- Ends the turn of a robot's upper part on its base. It must allow a full half turn each way and stop about a degree later.
- Datum: a 12 mm dowel in the upper part, on which the pin swings. The dowel points to the turning axis; the pin hangs 184 mm from that axis.
- Pocket round the dowel: 35 mm along it and 45 mm across. The mouth is 11 mm below the dowel, the roof 44 mm above.
- On the base stands a lug, 16 mm wide at its top, which is 78 mm below the dowel. The deck round it lies 117 mm below the dowel.
- A rubber boot at the mouth pulls the pin upright again.
- Load: 16.3 kN sideways at the lug's top.
- Splashed with cleaning agents.
- 400 a year.

A fixed pin would meet the lug too early, so this one tips aside and then locks in its pocket. It is turned from quenched and tempered 42CrMo4 and nickel-plated against the splashes.

The pin is 34 mm thick, which fits the 35 mm way of the pocket. Across it there is room to tip by 21°. At that angle the lug has passed the dowel's line by 3.7 mm, or 1.1° at 184 mm.

It hangs 100 mm below the dowel. That overlaps the lug by 22 mm and clears the deck by 17 mm. The top is a cone of 21°, so it lies flat on the pocket's wall instead of biting in with an edge.

The worst section is at the 12.1 mm dowel hole: 16.3 kN × 78 mm over 3,570 mm³ is about 360 MPa. This steel yields at about twice that.

CAD program (build123d, mm):

```python
"""Stop pin. z = 0 is its lower end; the hole for the dowel runs along x at z = 100."""

import math
from collections import namedtuple
from functools import cache
from build123d import *

Round = namedtuple("Round", "outer inner edge", defaults=([], 0.5))
Cut = namedtuple("Cut", "kind size top bottom at raw lead", defaults=([(0, 0)], 0, 0))


def ring(circle, count, start=0.0, centre=(0, 0)):
    """Evenly spaced places on a bolt circle."""
    turns = [math.radians(start + 360 * k / count) for k in range(count)]
    return [(centre[0] + circle / 2 * math.cos(t), centre[1] + circle / 2 * math.sin(t)) for t in turns]


def polar(radius, angle):
    return ring(2 * radius, 1, angle)[0]


def length_of(piece):
    return sum(length for _, length in piece.outer)


def rectangle(x0, x1, y0, y1, radius=0):
    return [(x0, y0, radius), (x1, y0, radius), (x1, y1, radius), (x0, y1, radius)]


PRESSURE_ANGLE = 20
QUENCH_GROWTH = 0.001
PITCH = {3: 0.5, 4: 0.7, 5: 0.8, 6: 1, 8: 1.25, 10: 1.5, 12: 1.75, 16: 2}
PLUG_PITCH = 1
DRILL_POINT, JIG_POINT = 140, 118
STOP_TILT = 21
STOP_POCKET = (35, 45)
STOP_PIN, STOP_DROP, STOP_RISE = 34, 100, 42
AXES = {"X": Vector(1, 0, 0), "Y": Vector(0, 1, 0), "Z": Vector(0, 0, 1)}


def facing(side):
    return AXES[side[1]] * (1 if side[0] == "+" else -1)


def point_on(side, level, at):
    """The point at that level along the side's axis; "at" gives the other two coordinates."""
    point = list(at[:2])
    point.insert("XYZ".index(side[1]), level)
    return Vector(*point)


def seat_plane(side, level, at=(0, 0)):
    return Plane(origin=point_on(side, level, at), x_dir=AXES["Y" if side[1] == "X" else "X"], z_dir=facing(side))


def outline(corners, side="+Z", level=0):
    """A face through corners (u, v) or (u, v, radius), square to the side's axis."""
    face = Face(Wire.make_polygon([point_on(side, level, c) for c in corners]))
    for c in corners:
        if len(c) > 2 and c[2]:
            face = face.fillet_2d(c[2], [face.vertices().sort_by_distance(point_on(side, level, c))[0]])
    return face if face.normal_at().dot(facing(side)) > 0 else -face


def revolved(corners, axis="Z", at=(0, 0)):
    """A body of revolution from corners (radius, level) or (radius, level, fillet)."""
    with BuildPart() as part:
        revolve(outline(corners, "-Y"), Axis.Z)
    return part.part.solid().transform_shape(seat_plane("+" + axis, 0, at).reverse_transform)


def prism(corners, side, start, end, draft=0, edge=0):
    """An outline extruded toward the side, with draft and a rounded far edge."""
    with BuildPart() as part:
        extrude(outline(corners, side, start), abs(end - start), taper=draft)
        if edge:
            fillet(part.faces().sort_by(Axis((0, 0, 0), facing(side)))[-1].edges(), edge)
    return part.part.solid()


def thread_pitch(cut):
    return PLUG_PITCH if cut.kind == "port" else PITCH[cut.size]


def pilot_hole(cut):
    """Diameter and depth of the drill for a drilled, tapped or reamed hole."""
    depth = abs(cut.bottom - cut.top)
    if cut.kind in ("tap", "port"):
        return round(cut.size - thread_pitch(cut) + 0.01, 1), depth + 2.5 * thread_pitch(cut)
    return (cut.size - 0.2, depth + 1) if cut.kind == "ream" else (cut.size, depth)


def pad_radius(size):
    return 11 if min(size) > 34 else 5.5


@cache
def cutter(kind, size, depth, raw, lead):
    """What a feature takes away, from z = 0 downward."""
    if kind == "face":
        return Solid.make_box(3000, 3000, 60, Plane((-1500, -1500, -depth)))
    if kind == "pad":
        return prism(rectangle(-size[0] / 2, size[0] / 2, -size[1] / 2, size[1] / 2, pad_radius(size)), "-Z", 0, -depth)
    if kind == "slot":
        width, length, angle = size
        with BuildSketch() as slot:
            SlotOverall(length, width, rotation=angle)
        return Solid.extrude(slot.sketch.face(), (0, 0, -depth))
    r = size / 2
    if kind == "spigot":
        return revolved([(r - lead, 0), (r, -lead), (r, -depth), (raw / 2, -depth), (raw / 2, 0)])
    if kind in ("bore", "sink"):
        return revolved([(0, 0), *([(r + lead, 0), (r, -lead)] if lead else [(r, 0)]), (r, -depth), (0, -depth)])
    drill, deep = pilot_hole(Cut(kind, size, 0, depth))
    point = drill / 2 / math.tan(math.radians((JIG_POINT if kind == "blind" else DRILL_POINT) / 2))
    return revolved([(0, 0), (r, 0), (r, -depth), *([(drill / 2, -depth), (drill / 2, -deep)] if deep > depth else []), (0, -deep - point)])


def machining(sides, turn=(0, 0, 0)):
    """All that the machined features of a piece take away; those that are cut on the angle plate are turned."""
    return [Rot(*turn) * seat_plane(side, cut.top, at).location * cutter(cut.kind, cut.size, abs(cut.bottom - cut.top), cut.raw, cut.lead) for side, cuts in sides.items() for cut in cuts for at in cut.at]


def contour(steps, edge, inside=False):
    """(radius, z) along the steps of a turned piece, with its open edges chamfered; the flanks of grooves stay sharp."""
    sign, z, points = -1 if inside else 1, 0, []
    for k, (diameter, length) in enumerate(steps):
        breaks = []
        for other, beyond in ((k - 1, k - 2), (k + 1, k + 2)):
            drop = sign * (diameter - steps[other][0]) / 2 if 0 <= other < len(steps) else 2 * edge
            groove = 0 <= beyond < len(steps) and sign * (steps[beyond][0] - steps[other][0]) > 0 and steps[other][1] < 4
            breaks.append(min(edge, drop / 2) if drop >= 0.4 and not groove else 0)
        r = diameter / 2
        points += [(r - sign * breaks[0], z), (r, z + breaks[0]), (r, z + length - breaks[1]), (r - sign * breaks[1], z + length)]
        z += length
    return list(dict.fromkeys((round(r, 4), round(z, 4)) for r, z in points))


def profiles(piece):
    """The outside and the inside of a turned piece, both from z = 0 upward."""
    top, inside = round(length_of(piece), 4), contour(piece.inner, piece.edge, inside=True)
    if not inside:
        inside = [(0, 0), (0, top)]
    elif inside[-1][1] < top:
        floor = inside[-1][1]
        inside = [*inside[:-2], (piece.inner[-1][0] / 2, floor), (0, floor), (0, top)]
    return contour(piece.outer, piece.edge), inside


def turned(piece):
    outside, inside = profiles(piece) if isinstance(piece, Round) else piece
    return revolved([*outside, *inside[::-1]])


def thinning(gear):
    """What the hob takes off each tooth of a spur gear."""
    return round(gear.play + QUENCH_GROWTH * gear.module * gear.teeth * math.tan(math.radians(PRESSURE_ANGLE)), 2)


def flank(module, teeth, shift, thinned, dedendum=1.25):
    """(radius, half the tooth's angle) along an involute flank, from root to tip."""
    pitch, pressure = module * teeth / 2, math.radians(PRESSURE_ANGLE)
    base, root, tip = pitch * math.cos(pressure), pitch - module * (dedendum - shift), pitch + module * (1 + shift)

    def involute(radius):
        angle = math.acos(min(base / radius, 1))
        return math.tan(angle) - angle

    half = (math.pi * module / 2 + 2 * shift * module * math.tan(pressure) - thinned) / 2 / pitch + involute(pitch)
    low = max(base, root)
    radii = [root] * (root < base - 0.05) + [low, (low + tip) / 2, tip]
    return [(radius, half - involute(radius)) for radius in radii]


def tooth_gaps(gear, thinned):
    """The ring round a spur gear's teeth, which the hob clears."""
    side, pitch, edges = flank(gear.module, gear.teeth, gear.shift, thinned), 360 / gear.teeth, []
    crest = side[-1][0] + 0.5
    for k in range(gear.teeth):
        rising, falling = ([polar(r, k * pitch + way * math.degrees(half)) for r, half in side] for way in (-1, 1))
        for points in (rising, falling):
            edges += [Edge.make_three_point_arc(*points[-3:]), Edge.make_line(points[-1], polar(crest, k * pitch))]
            edges += [Edge.make_line(*points[:2])] * (len(points) > 3)
        edges.append(Edge.make_line(falling[0], polar(side[0][0], (k + 1) * pitch - math.degrees(side[0][1]))))
    gaps = Face(Wire.make_circle(crest + 1), [Wire(edges)])
    return Solid.extrude(Pos(0, 0, gear.start) * gaps, (0, 0, gear.width))


def keyseats(key, seats):
    """Pockets for keys on the +x side of a shaft, each at (diameter, z)."""
    with BuildSketch(Plane.YZ) as slot:
        SlotOverall(key.length, key.width, rotation=90)
    return [Solid.extrude(Pos(d / 2 - key.depth, 0, z) * slot.sketch.face(), (key.depth + 0.5, 0, 0)) for d, z in seats]


STOP_PIN_CUTS = {"+X": [Cut("drill", 12.1, STOP_PIN / 2, -STOP_PIN / 2 - 1, [(0, STOP_DROP)])]}


def stop_pin_profiles():
    """Its coned top lies flat on the wall of the pocket when the pin is tipped."""
    r, top, tilt = STOP_PIN / 2, STOP_DROP + STOP_RISE, math.radians(STOP_TILT)
    rise = (STOP_POCKET[1] / 2 - r * math.cos(tilt)) / math.sin(tilt)
    return [(r - 1, 0), (r, 1), (r, round(STOP_DROP + rise, 1)), (round(r - (STOP_RISE - rise) * math.tan(tilt), 1), top)], [(0, 0), (0, top)]


blank = stop_pin_profiles()
key = None
seats = ()
gear = None
cuts = STOP_PIN_CUTS

with BuildPart() as part:
    add(turned(blank))
    if gear:
        add(tooth_gaps(gear, thinning(gear)), mode=Mode.SUBTRACT)
    if key:
        add(keyseats(key, seats), mode=Mode.SUBTRACT)
    if cuts:
        add(machining(cuts), mode=Mode.SUBTRACT)

result = part.part
```
